Please design the plate that hangs the right track from a mower's frame and carries its drive. Below, x runs rearward from the machine's middle, heights are from the ground, and y is from the centreline.

- Side rail: underside at 273, outer face at y 304, ending at x 144.
- Track beam: top at 156, inner edge at y 342.5; its wheel slots start at y 375.
- Gearmotor: a 110 pilot centred at x 200, height 350. Four M8 bolts lie 68 from the output axis (x 200, height 295), at 39, 73, 107 and 141 degrees below horizontal. Peak torque is 90 N m.
- A rear beam meets the inner face from x 300 to 350. The box on it has its floor at 294 and its front at x 303.
- A gusset braces the outside at x −190.

On a steep traverse the track takes 970 N sideways at the ground. 600 a year, outdoors.

One folded sheet can do this: a wall under the rail and a foot turned outward onto the track beam. I use 4 mm S235, laser cut with a single bend, because every joint but the motor's is a weld.

The side load gives 970 × 0.273 = 265 N m at the rail. Over the 439 mm where the wall meets the rail that is about 226 MPa unbraced, so the wall runs from x −250 to 350, and forward to −295 just under the rail, far enough to meet both the gusset and the whole rear beam.

The foot reaches y 360. It laps the beam by 17.5 mm and stays 15 clear of the wheel slots. Behind the rail's end the wall rises to 315 ahead of the motor and 343 behind it, and forms an open saddle of 55.2 radius for the pilot. The bolts in the four 9 mm holes below it take the torque. They all lie below the output axis, so it acts about the middle of their own pattern: about 710 N on each outer bolt and 300 N on each inner one, still light for M8. At x 302 the top edge steps down to 294 to pass under the box.

The model, in CadQuery:

```python
"""Right side plate."""

import math
import cadquery as cq

BEAM_TOP = 156
SPROCKET_X = 200
SPROCKET_Z = 295
MOTOR_UP = 55
MOTOR_PILOT_D = 110  # lies in the side plate's saddle
GEARBOX_BOLTS = [(68 * math.cos(math.radians(a)), 68 * math.sin(math.radians(a))) for a in (-141, -107, -73, -39)]
RAIL_END_X = 144
RAIL_TOP = 343
RAIL_Y = 284
RAIL_W = 40
RAIL_H = 70
RAIL_OUT = RAIL_Y + RAIL_W / 2
SIDE_T, SIDE_FRONT, SIDE_REAR, SIDE_COVE, SIDE_LAP_Y = 4, -250, 350, 40, 360
SADDLE_R, SADDLE_FRONT_Z = MOTOR_PILOT_D / 2 + 0.2, 315
SIDE_HOLES = [(-139, 180), (-43, 180)]
BOX_X = 303
BOX_Z = 294


def make_left_side_plate():
    """Origin: on the ground, under the plate's inner face."""
    low, under = BEAM_TOP + 2 * SIDE_T, RAIL_TOP - RAIL_H
    wall = (
        cq.Workplane("XZ")
        .polyline([
            (SIDE_FRONT, low), (SIDE_REAR, low), (SIDE_REAR, BOX_Z), (BOX_X - 1, BOX_Z), (BOX_X - 1, RAIL_TOP), (SPROCKET_X, RAIL_TOP), (SPROCKET_X, SADDLE_FRONT_Z),
            (RAIL_END_X, SADDLE_FRONT_Z), (RAIL_END_X, under), (SIDE_FRONT - SIDE_COVE - 5, under), (SIDE_FRONT - SIDE_COVE - 5, under - 5), (SIDE_FRONT, under - 5),
        ])
        .close()
        .extrude(SIDE_T)
        .edges(cq.selectors.NearestToPointSelector((SIDE_FRONT, -SIDE_T / 2, under - 5)))
        .fillet(SIDE_COVE)
    )
    cuts = (
        (2 * SADDLE_R, [(SPROCKET_X, SPROCKET_Z + MOTOR_UP)]),
        (9, [(SPROCKET_X + x, SPROCKET_Z + z) for x, z in GEARBOX_BOLTS]),
        (12, SIDE_HOLES),
    )
    for d, places in cuts:
        wall = wall.cut(cq.Workplane("XZ").pushPoints(places).circle(d / 2).extrude(SIDE_T))

    # the bend (inner radius SIDE_T) and the lap, as one section along the plate
    bend_y = -2 * SIDE_T
    lap_y = bend_y - (SIDE_LAP_Y - RAIL_OUT - SIDE_T)
    c = math.cos(math.radians(45))
    foot = (
        cq.Workplane("YZ", origin=(SIDE_FRONT, 0, 0))
        .moveTo(0, low)
        .threePointArc((bend_y + 2 * SIDE_T * c, low - 2 * SIDE_T * c), (bend_y, BEAM_TOP))
        .lineTo(lap_y, BEAM_TOP)
        .lineTo(lap_y, BEAM_TOP + SIDE_T)
        .lineTo(bend_y, BEAM_TOP + SIDE_T)
        .threePointArc((bend_y + SIDE_T * c, low - SIDE_T * c), (-SIDE_T, low))
        .close()
        .extrude(SIDE_REAR - SIDE_FRONT)
        .edges("|Z")
        .fillet(15)
    )
    return wall.union(foot)


result = make_left_side_plate().mirror("XZ")
```
